The skids of a 3.75 kg drone are hard 16 mm tubes. Each end needs a soft foot that takes the floor.

Requirements:
- Fit over the tube from its end and stay put without glue, so that a torn foot can be changed at a hire counter.
- Lie between the leg joint, which reaches 17 mm from the skid's middle, and the tube's end at 148 mm, where a rubber cap of 17 mm diameter closes the tube.
- Keep the leg joint, 10.5 mm in radius, off flat ground.
- Cushion a landing of 110 N shared by four feet; one foot may touch first.
- Grass, concrete and hall floors, 0 to 40 °C.
- 800 a year.

A foot that cushions, grips the tube and costs little to replace points to soft foam, cut to length from tube stock and grooved while it turns on a mandrel. No mould is needed.

The bore is 15.2 mm on a 16 mm tube. The foam stretches by 0.8 mm and holds by its own grip, yet pulls off by hand. The outside is 30 mm, which leaves 7 mm of foam under the tube and lifts the leg joint 4.5 mm off the floor before the foam sinks in. A length of 104 mm uses most of the 131 mm that is free, so the load spreads and the skid stands on a long base. Six ring grooves, 1.2 mm deep and 14 mm apart, run round the outside.

CAD program (FreeCAD, mm):

```python
"""Foam sleeve."""

import FreeCAD as App
import Part
from FreeCAD import Vector

SLEEVE_D = 30
SLEEVE_BORE = 15.2
SLEEVE_L = 104
SLEEVE_GROOVES, SLEEVE_PITCH, SLEEVE_GROOVE_D, SLEEVE_GROOVE_DEEP = 6, 14, 6, 1.2

base = Vector(0, 0, -SLEEVE_L / 2)
sleeve = Part.makeCylinder(SLEEVE_D / 2, SLEEVE_L, base)
sleeve = sleeve.cut(Part.makeCylinder(SLEEVE_BORE / 2, SLEEVE_L, base))

groove_r = (SLEEVE_D + SLEEVE_GROOVE_D) / 2 - SLEEVE_GROOVE_DEEP
for i in range(SLEEVE_GROOVES):
    z = (i - (SLEEVE_GROOVES - 1) / 2) * SLEEVE_PITCH
    sleeve = sleeve.cut(Part.makeTorus(groove_r, SLEEVE_GROOVE_D / 2, Vector(0, 0, z)))

result = sleeve
Part.show(result)
```
